Design the link that keeps a palletizing robot's elbow bracket level. It joins two parallel pins 1,150 mm apart, in forks with at least 82 mm between their prongs, and turns at each end on two 30210 taper rollers (50 x 90 x 21.75) with a 70 x 90 x 10 seal outside each. It works in tension, at about 37 kN.

Take the lower pin as datum, x toward the upper one. At the arm's forward hard stop, a trough 92 mm wide in the arm in front comes to 2 mm short of the pin line, near x = 485; the space behind is free. A cable harness is clipped to the right side, seen from behind with the upper pin on top, 85 mm from the middle plane, with M6 screws at x = 290 and 860, 56 and 38 mm behind the pin line, and an earth lead needs a bare M6 point. The bearings must take grease in place. Dusty halls; 300 a year.

Since the arm comes almost up to the pin line, the shank runs behind it, from 4 to 97 mm back. The pull then also bends it, which calls for depth: an I-section 93 mm deep and 70 wide, with flanges of about 13 mm and a 12 mm web. Direct stress is 37,000 / 2,600 = 14 MPa, and bending adds 37,000 × 50 / 69,600 = 27 MPa. Ductile iron yields at about 320.

Sand casting gives this shape in one piece, with the harness posts and the earth boss. The bays open to both sides, so the pattern draws without cores there, and four cross ribs tie the flanges.

Both eyes are 120 mm across and faced to 76 mm, which leaves at least 3 mm to each prong. Each is bored from both sides, 32.75 mm deep for bearing and seal, up to a rib between the two bearings. An M6 nipple hole leads grease in between them.

CAD program (build123d, mm):

```python
"""Rear rod."""

import math
from collections import namedtuple
from functools import cache
from build123d import *

ARM_LENGTH = 1150
DRAFT, STOCK, LEAD_IN = 1.2, 4, 0.8
PITCH = {3: 0.5, 4: 0.7, 5: 0.8, 6: 1, 8: 1.25, 10: 1.5, 12: 1.75, 16: 2, 20: 2.5}
PRESS = 0.04
Bearing = namedtuple("Bearing", "bore od width inner outer angle apex seal_d seal_width rib")
LARGE = Bearing(50, 90, 21.75, 20, 17, 16, -128, 70, 10, 80)  # 30210
Pivot = namedtuple("Pivot", "eye head_d pcd screws")  # eye: half the width of the part that holds the bearings
ROD_PIVOT = Pivot(38, 112, 92, 4)
ROD_EYE_R, ROD_FRONT, ROD_BACK, ROD_HALF, ROD_WALL, ROD_RIBS = 60, -4, -97, 35, 12, (190, 447, 703, 960)
ROD_CLIPS, CLIP_SEAT = ((290, -56), (860, -38)), -85
ROD_EARTH = (447, -44, -ROD_HALF)
X, Y, Z = Vector(1, 0, 0), Vector(0, 1, 0), Vector(0, 0, 1)


def polar(r, angle, z=0):
    return Vector(r * math.cos(math.radians(angle)), r * math.sin(math.radians(angle)), z)


def corners(size, centre=(0, 0, 0)):
    return [Vector(centre) + (i * size[0] / 2, j * size[1] / 2) for i, j in ((1, 1), (-1, 1), (-1, -1), (1, -1))]


def belt(circles):
    """The outline drawn taut round circles (x, y, r), counter-clockwise; a negative r makes a hollow corner."""
    spans = []
    for (x0, y0, r0), (x1, y1, r1) in zip(circles, circles[1:] + circles[:1]):
        turn = math.atan2(y1 - y0, x1 - x0) - math.acos((r0 - r1) / math.hypot(x1 - x0, y1 - y0))
        out = polar(1, math.degrees(turn))
        spans.append((Vector(x0, y0) + out * r0, Vector(x1, y1) + out * r1))
    with BuildSketch() as sketch:
        with BuildLine():
            for (start, end), (following, _) in zip(spans, spans[1:] + spans[:1]):
                Line(start, end)
                TangentArc(end, following, tangent=end - start)
        make_face()
    return sketch.sketch


def rounded(points, radius):
    """A polygon, counter-clockwise, with round corners; a third number gives a corner its own radius."""
    with BuildSketch() as sketch:
        Polygon(*[p[:2] for p in points], align=None)
        for p in points:
            if r := (p[2] if len(p) > 2 else radius):
                fillet(sketch.vertices().sort_by_distance((p[0], p[1], 0))[0], r)
    return sketch.sketch


def oblong(centre, size, radius):
    return rounded([(p.X, p.Y) for p in corners(size, centre)], radius)


def disc(centre, r):
    with BuildSketch() as sketch:
        with Locations(tuple(centre)[:2]):
            Circle(r)
    return sketch.sketch


def prism(sketch, z0, z1, plane=Plane.XY):
    with BuildPart() as body:
        extrude(plane.offset(z0) * sketch, amount=z1 - z0, dir=plane.z_dir)
    return body.part


def slab(sketch, z0, z1, parting, edge=0):
    """A cast plate that has the sketch's size at the parting, draft away from it, and rounded edges."""
    widest, halves = min(max(parting, z0), z1), []
    for height, side in ((z1 - widest, 1), (widest - z0, -1)):
        if height:
            with BuildPart() as half:
                extrude(sketch, amount=height, taper=DRAFT)
                if edge:
                    fillet(half.faces().sort_by(Axis.Z)[-1].edges(), edge)
                if side < 0:
                    mirror(about=Plane.XY, mode=Mode.REPLACE)
            halves.append(Pos(0, 0, widest) * half.part)
    with BuildPart() as body:
        add(halves)
    return body.part


def boss(centre, r, z0, z1, parting, edge=0):
    return slab(disc(centre, r), z0, z1, parting, edge)


def turned(profile, centre=(0, 0)):
    """A profile of (radius, z) points revolved about an upright axis."""
    with BuildPart() as body:
        with BuildSketch(Plane.XZ):
            Polygon(*profile, align=None)
        revolve(axis=Axis.Z)
    return Pos(*tuple(centre)[:2]) * body.part


Cut = namedtuple("Cut", "kind way spots d depth cored fit island pitch drill twin point", defaults=(0, False, 0, 0, 0, 0, 140))


def points(spots):
    return [Vector(p) for p in spots] if isinstance(spots, list) else [Vector(spots)]


def seat(way, spots, d, depth=STOCK + 2, cored=0, island=0):
    return Cut("seat", way, points(spots), d, depth, cored, island=island)


def bore(way, spots, d, depth, cored=0, twin=0):
    """An H7 seat with a lead-in; "twin" is how far beyond its floor a like seat ends, which runs in line with it."""
    return Cut("seat", way, points(spots), d, depth, cored, fit=True, twin=twin)


def drilled(way, spots, d, depth):
    return Cut("drilled", way, points(spots), d, depth)


def tapped(way, spots, m, depth, pitch=0, drill=0):
    pitch = pitch or PITCH[m]
    return Cut("tapped", way, points(spots), m, depth, pitch=pitch, drill=drill or depth + 3 * pitch)


def facing(way, origin=(0, 0, 0)):
    return Plane(origin, Y if abs(way.X) > 0.9 else X - way * way.X, way)


def core_drill(cut):
    return round(cut.d - {"drilled": 0, "reamed": 0.2, "tapped": cut.pitch}[cut.kind], 1)


def cutter(cut):
    """The room that a feature takes, along +Z."""
    if cut.kind == "flat":
        return prism(oblong((0, 0), cut.d, 10), 0, cut.depth)
    r, point = cut.d / 2, math.tan(math.radians(90 - cut.point / 2))
    if cut.kind == "seat":
        mouth = [(r, cut.depth - LEAD_IN), (r + LEAD_IN, cut.depth)] if cut.fit else [(r, cut.depth)]
        return turned([(cut.island / 2, 0), (r, 0), *mouth, (cut.island / 2, cut.depth)])
    if cut.kind == "drilled":
        return turned([(0, 0), (0, -cut.depth - r * point), (r, -cut.depth), (r, 0)])
    core = core_drill(cut) / 2
    return turned([(0, 0), (0, -cut.drill - core * point), (core, -cut.drill), (core, -cut.depth), (r, -cut.depth), (r, 0)])


def machine(cuts):
    """Takes the features out of the part that is being built."""
    rooms = [facing(cut.way, spot).location * room for cut in cuts for room in [cutter(cut)] for spot in cut.spots]
    if rooms:
        add(rooms, mode=Mode.SUBTRACT)


def eye_cuts(centre, half, bearing, face_d):
    """Both faces of an eye, and a seat from each for a bearing and its seal."""
    depth, at = bearing.seal_width + 1 + bearing.width, Vector(centre)
    cuts = []
    for way in (Z, -Z):
        cuts += [seat(way, at + way * half, face_d, cored=bearing.rib - 4), bore(way, at + way * (half - depth), bearing.od - PRESS, depth, cored=bearing.rib - 4)]
    return cuts


def nipple_cuts(nipples, bearing):
    """Grease ways into eyes (centre, radius, angle), between their two bearings."""
    return [cut for centre, r, angle in nipples for way, spot in [(polar(1, angle), Vector(centre) + polar(r, angle))]
            for cut in (tapped(way, spot, 6, 7), drilled(way, spot, 3, r - bearing.rib / 2 + 2))]


REAR_ROD_NIPPLES = [((0, 0), ROD_EYE_R, -135), ((ARM_LENGTH, 0), ROD_EYE_R, -45)]


@cache
def rear_rod_form():
    eye, web = ROD_PIVOT.eye + STOCK, ROD_WALL / 2
    half = [(0, 0, ROD_EYE_R - 3), (150, ROD_BACK + 60, 60)]
    outline = belt([*half, *[(ARM_LENGTH - x, y, r) for x, y, r in reversed(half)], (ARM_LENGTH - 150, ROD_FRONT + 120, -120), (150, ROD_FRONT + 120, -120)])
    with BuildPart() as form:
        add(slab(outline, -ROD_HALF, ROD_HALF, 0, 4))
        for x0, x1 in zip((90, *ROD_RIBS), (*ROD_RIBS, ARM_LENGTH - 90)):
            bay = oblong(((x0 + x1) / 2, (ROD_FRONT + ROD_BACK) / 2), (x1 - x0 - ROD_WALL, ROD_FRONT - ROD_BACK - 2 * ROD_WALL - 2), 16 if x1 - x0 > 150 else 30)
            add(slab(bay, web, ROD_HALF + 1, ROD_HALF + 1, 6), mode=Mode.SUBTRACT)
            add(slab(bay, -ROD_HALF - 1, -web, -ROD_HALF - 1, 6), mode=Mode.SUBTRACT)
        for x in (0, ARM_LENGTH):
            add(boss((x, 0), ROD_EYE_R, -eye, eye, 0, 3))
        for x, y in ROD_CLIPS:  # posts for the harness
            add(slab(oblong((x, y - 8), (24, 44), 8), CLIP_SEAT - STOCK, 0, 0))
        add(boss(ROD_EARTH, 11, ROD_EARTH[2] - STOCK, 0, 0))
    return form.part


@cache
def rear_rod_rooms():
    return [boss((x, 0), LARGE.rib / 2, -75, 75, 0) for x in (0, ARM_LENGTH)]


REAR_ROD_CUTS = [
    *[cut for x in (0, ARM_LENGTH) for cut in eye_cuts((x, 0), ROD_PIVOT.eye, LARGE, 2 * ROD_EYE_R + 6)],
    seat(-Z, [(x, y - 8, CLIP_SEAT) for x, y in ROD_CLIPS], 56),
    tapped(-Z, [(x, y, CLIP_SEAT) for x, y in ROD_CLIPS], 6, 12),
    seat(-Z, ROD_EARTH, 30),
    tapped(-Z, ROD_EARTH, 6, 14),
    *nipple_cuts(REAR_ROD_NIPPLES, LARGE),
]
form = rear_rod_form()
rooms = rear_rod_rooms()
cuts = REAR_ROD_CUTS

with BuildPart() as part:
    add(form)
    for room in rooms:
        add(room, mode=Mode.SUBTRACT)
    machine(cuts)

result = part.part
```
